- One at each corner of a crawler's frame, for crane and lashings; 240 a year.
- Datum: x outward from the end of the frame's 10 mm side plate, z from the ground.
- It fixes to the outer face of that plate, which is solid there from z 270 to 455.
- Just above that, a 50 mm beam leaves the same face, at x -50 to 0 at the rear corners and x -90 to -40 at the front ones. A tank floor lies on it at z 505 to 509; it starts 15 mm off the face and reaches x 14.
- Crane: 10 kN straight up, from a spreader with upright legs. The shackle must sit clear above the deck at z 505.
- Lashing: 10 kN, pulling mostly outward, with about 4 kN sideways and 4.5 kN down, from a point below the deck.
- Both points take shackle pins up to 27 mm.
- Painted steelwork, outdoors, knocked about.

Two pulls at two heights can share one flat plate. It is laser cut from 12 mm S355, and so stays 3 mm to the side of the tank floor as it passes its corner.

A foot 55 long and 100 high laps onto the side plate and is welded all round. Its top seam is laid before the beam goes in, which leaves only 10 mm above the foot, too little for a torch. From it a 70 mm wide shank rises to the crane's eye at z 580, 75 mm above the deck. The lashing eye is at z 395, at mid-height of the foot, so a sideways pull does not twist the joint. Both bores are 30 mm and lie 50 mm beyond the plate's end.

The sideways lashing pull decides the thickness: 4 kN × 50 mm on a section 100 × 12 bends it the weak way at 83 MPa. The crane's 10 kN gives only 25 MPa at the same section, and 21 MPa across the eye, where 40 mm of metal remains. The inner corner between foot and shank has a 12 mm radius.

The model, in FreeCAD:

```python
"""Lifting eye, drawn lying flat: x points outward from the side plate's end, y is the height above the ground, z the thickness."""

import FreeCAD as App
import Part
from FreeCAD import Vector

LUG = 12
EYE_BORE, EYE_R, EYE_OUT, EYE_LAP, EYE_ROOT, LASH_Z, LIFT_Z = 30, 35, 50, 55, 100, 395, 580


def holes(shape, points, diameter):
    return shape.cut([Part.makeCylinder(diameter / 2, LUG + 2, Vector(x, y, -1)) for x, y in points])


low, high, near, far = LASH_Z - EYE_ROOT / 2, LASH_Z + EYE_ROOT / 2, EYE_OUT - EYE_R, EYE_OUT + EYE_R

# The outline runs from the inner side of the eye round the root and back over the top
corners = [(near, LIFT_Z), (near, high, 12), (-EYE_LAP, high, 10), (-EYE_LAP, low, 10), (far, low, EYE_R), (far, LIFT_Z)]
sides = Part.makePolygon([Vector(c[0], c[1], 0) for c in corners])
top = Part.Arc(Vector(far, LIFT_Z, 0), Vector(EYE_OUT, LIFT_Z + EYE_R, 0), Vector(near, LIFT_Z, 0))
eye = Part.Face(Part.Wire(sides.Edges + [top.toShape()])).extrude(Vector(0, 0, LUG))

# A third number rounds that corner
for c in corners:
    if len(c) > 2:
        middle = Vector(c[0], c[1], LUG / 2)
        eye = eye.makeFillet(c[2], [e for e in eye.Edges if e.CenterOfMass.distanceToPoint(middle) < 0.01])

eye = holes(eye, [(EYE_OUT, z) for z in (LASH_Z, LIFT_Z)], EYE_BORE)

result = eye
Part.show(result)
```
